We need the foot for each leg of a steel robot stand; four per stand, 1,600 a year. Take the leg's axis as the datum. The leg is a 203.2 mm square tube, closed at the top, and stands centred on the foot. From the middle of each of its sides an upright rib, 12.7 mm thick, runs 90 mm outward along the foot.

Below is a concrete floor with four 20 mm anchor rods at the corners of a 320 mm square. They are set by hand, so allow 4 mm of play. An emergency stop presses one foot down with about 20 kN, or lifts it with about 7 kN. The hall is hosed down, and the leg must not trap gas or water. Keep each foot within 450 mm square.

The foot has to spread the leg's load and reach the anchors, so a flat plate is enough. I cut it by laser from S355, which welds readily to the leg and ribs.

At 400 mm square, it leaves 8 mm beyond each rib's end for the weld, and 28 mm of steel outside each anchor hole. The four holes are 24 mm, for the play asked. A fifth in the centre vents the leg.

The thickness is 19.05 mm. In uplift each anchor takes 7 / 4 = 1.75 kN, about 83 mm from the leg's corner, or 145 N m. Over the 278 mm width there, that is about 9 MPa, so the plate stays flat on the floor. Corners are rounded to 15 mm and cut edges broken by 0.3 mm for handling and paint.

The part in build123d (millimetres):

```python
"""Foot plate."""

import math
from typing import NamedTuple
from build123d import *

def grid(xs, ys):
    return [(x, y) for x in xs for y in ys]


def corners(width, height):
    return grid((-width / 2, width / 2), (-height / 2, height / 2))


CENTRE = [(0, 0)]
STOCK = 3  # machining stock on cast faces
LEAD_IN = 0.8  # chamfer on seats and turned edges
EDGE_BREAK = 0.3  # on the cut edges of what is too large to tumble


class Seat(NamedTuple):
    """A round recess or bore below a face; cored is the diameter that is open already."""
    plane: Plane
    d: float
    depth: float
    cored: float = 0
    fit: bool = False
    is_sharp: bool = False  # a fit that lies too deep for the chamfer mill

    @property
    def lead_in(self):
        return LEAD_IN * (self.fit and not self.is_sharp)


class Pad(NamedTuple):
    """A round face that is milled flat; inside the diameter inner there is no metal."""
    plane: Plane
    d: float
    inner: float = 0
    stock: float = STOCK


class BackPad(NamedTuple):
    """A round face on the other side of a wall of that depth, milled through its bore."""
    plane: Plane
    d: float
    depth: float
    bore: float


class Spigot(NamedTuple):
    """A fitting outside diameter below a face, cut from the cast diameter."""
    plane: Plane
    d: float
    depth: float
    cast: float


class Slot(NamedTuple):
    """A straight cut with round ends along the face's own x."""
    plane: Plane
    length: float
    width: float
    depth: float


class Notch(NamedTuple):
    """A V with round ends along the face's own x; a zeroing gauge's pin rides down one flank and up the other."""
    plane: Plane
    length: float = 10
    depth: float = 2
    angle: float = 120


FOOT_PLATE = 400
FOOT_THICK = 19.05


def belt(outline, grow=0):
    """The face inside a belt led anticlockwise round circles (x, y, r); a negative r is a hollow. A bare number is an arc of that radius between its neighbours."""
    circles = []
    for k, entry in enumerate(outline):
        if not isinstance(entry, tuple):
            (ax, ay, ar), (bx, by, br) = outline[k - 1], outline[(k + 1) % len(outline)]
            span, to_a, to_b = math.hypot(bx - ax, by - ay), abs(entry - ar), abs(entry - br)
            way = math.atan2(by - ay, bx - ax) + math.copysign(math.acos((span**2 + to_a**2 - to_b**2) / (2 * span * to_a)), entry)
            entry = (ax + to_a * math.cos(way), ay + to_a * math.sin(way), entry)
        circles.append((entry[0], entry[1], entry[2] + grow))
    pairs = list(zip(circles, circles[1:] + circles[:1]))
    normals = [math.atan2(b[1] - a[1], b[0] - a[0]) - math.acos(round((a[2] - b[2]) / math.dist(a[:2], b[:2]), 11)) for a, b in pairs]
    on = lambda c, angle: Vector(c[0] + c[2] * math.cos(angle), c[1] + c[2] * math.sin(angle))
    edges = []
    for k, (a, b) in enumerate(pairs):
        sweep_angle = (normals[k] - normals[k - 1]) % math.copysign(math.tau, a[2])
        edges.append(Edge.make_three_point_arc(*(on(a, normals[k - 1] + sweep_angle * f) for f in (0, 0.5, 1))))
        if (on(a, normals[k]) - on(b, normals[k])).length > 1e-4:
            edges.append(Edge.make_line(on(a, normals[k]), on(b, normals[k])))
    return Face(Wire(edges))


def oblong(width, height, radius, x=0, y=0):
    """The corner circles of a rounded rectangle."""
    return [(x + i * (width / 2 - radius), y + j * (height / 2 - radius), radius) for i, j in ((1, -1), (1, 1), (-1, 1), (-1, -1))]


def cutter(points):
    """The room that a tool of this half section (radius, z) clears."""
    return Solid.revolve(Face(Wire.make_polygon([(r, 0, z) for r, z in dict.fromkeys(points)])), 360, Axis.Z)


def machine(features):
    """Cuts the features from the part that is being built."""
    for f in features:
        if isinstance(f, Slot):
            extrude(f.plane * belt([(-f.length / 2, 0, f.width / 2), (f.length / 2, 0, f.width / 2)]), f.depth, dir=-f.plane.z_dir, mode=Mode.SUBTRACT)
            continue
        if isinstance(f, Notch):
            half = f.depth * math.tan(math.radians(f.angle / 2))
            vee = Face(Wire.make_polygon([(0, -half, 0), (0, half, 0), (0, 0, -f.depth)]))
            extrude(f.plane * vee, f.length / 2, both=True, mode=Mode.SUBTRACT, clean=False)
            end = Solid.revolve(Face(Wire.make_polygon([(0, 0, 0), (0, -half, 0), (0, 0, -f.depth)])), 180, Axis.Z)
            add([end.moved(f.plane.location * Rot(0, 0, angle) * Pos(f.length / 2, 0)) for angle in (0, 180)], mode=Mode.SUBTRACT, clean=False)
            continue
        r = f.d / 2
        if isinstance(f, Pad):
            points = [(0, 0), (r, 0), (r, f.stock + 1), (0, f.stock + 1)]
        elif isinstance(f, BackPad):
            points = [(0, -f.depth), (r, -f.depth), (r, -f.depth - STOCK - 1), (0, -f.depth - STOCK - 1)]
        elif isinstance(f, Spigot):
            points = [(r - LEAD_IN, 0), (r, -LEAD_IN), (r, -f.depth), (f.cast / 2 + 1, -f.depth), (f.cast / 2 + 1, 0)]
        elif isinstance(f, Seat):
            points = [(0, 0), (r + f.lead_in, 0), (r, -f.lead_in), (r, -f.depth), (0, -f.depth)]
        else:
            mouth = [(f.sink[0] / 2, 0), (f.sink[0] / 2, -f.sink[1]), (r, -f.sink[1])] if f.sink[0] else [(r, 0)]
            point = [(0, -f.depth)] if f.through else [(f.drill_d / 2, -f.depth), (f.drill_d / 2, -f.drill_depth), (0, -f.drill_depth - 0.3 * f.drill_d)]
            points = [(0, 0), *mouth, (r, -f.depth), *point]
        tool = cutter(points)
        add([tool.moved(f.plane.location * Pos(*at)) for at in getattr(f, "at", CENTRE)], mode=Mode.SUBTRACT, clean=False)


edge = EDGE_BREAK
outline = oblong(FOOT_PLATE, FOOT_PLATE, 15)
thickness = FOOT_THICK
holes = [(24, corners(320, 320) + CENTRE)]
windows = ()
features = ()
edge = edge

with BuildPart() as piece:
    with BuildSketch():
        add(belt(outline)) if isinstance(outline, list) else Circle(outline / 2)
        for d, places in holes:
            with Locations(*places):
                Circle(d / 2, mode=Mode.SUBTRACT)
        for window in windows:
            add(belt(window), mode=Mode.SUBTRACT)
    extrude(amount=thickness)
    if edge:
        chamfer(piece.faces().filter_by(Plane.XY).edges(), edge)
    machine(features)

result = piece.part
```
